The rear bearing of a fast air motor sits in a bronze boss, and the motor's supply air, up to 10 bar, arrives right behind it. Keep that air from blowing through the bearing and washing out its grease. The boss is 15 mm outside with a 12.99 mm bore. From its end face inward, the shaft's end comes at 1.5 mm and the bearing at 3 mm; the shaft turns at over 20,000 rpm and must not be touched.

Outward from the same face there are 2 mm to a wall, out of which the air comes by a 6.1 mm hole. The nipple that feeds it has a 4.5 mm bore; do not throttle the air more than that. 120 a year.

A plain stepped disc does this. The rim, 15 mm across and 0.8 mm thick, rests on the boss's end. The spigot, 12.92 mm across and 1.2 mm long, centres it in the bore and gives the retaining compound a film to hold by. That leaves 0.3 mm to the shaft's end.

The rim is thin for the air's sake. It leaves 1.2 mm to the wall, so round the 6.1 mm hole the air finds π x 6.1 x 1.2 = 23 mm², more than the 16 mm² of the nipple.

Ten bar press the cap inward with about 130 N, onto its seat, so the bond only seals. The shear in the rim is 4 MPa. I choose phosphor bronze, like the boss, so both expand alike. The disc is turned from bar, spigot first, and parted off.

The part in CadQuery (millimetres):

```python
"""Bearing cap."""

import cadquery as cq

BEARINGS = {"6005": (25, 32, 47, 12), "688": (8, 10.6, 16, 5), "624": (4, 6.9, 13, 5)}  # bore, inner ring, outside, width
SMALL_D = BEARINGS["624"][2]
BEARING_BOSS_D = 15

result = (
    cq.Workplane("XY")
    .workplane(offset=-0.8)
    .circle(BEARING_BOSS_D / 2)
    .extrude(0.8)
    .faces(">Z")
    .workplane()
    .circle((SMALL_D - 0.08) / 2)
    .extrude(1.2)
    .faces(">Z")
    .edges()
    .chamfer(0.3)
)
```
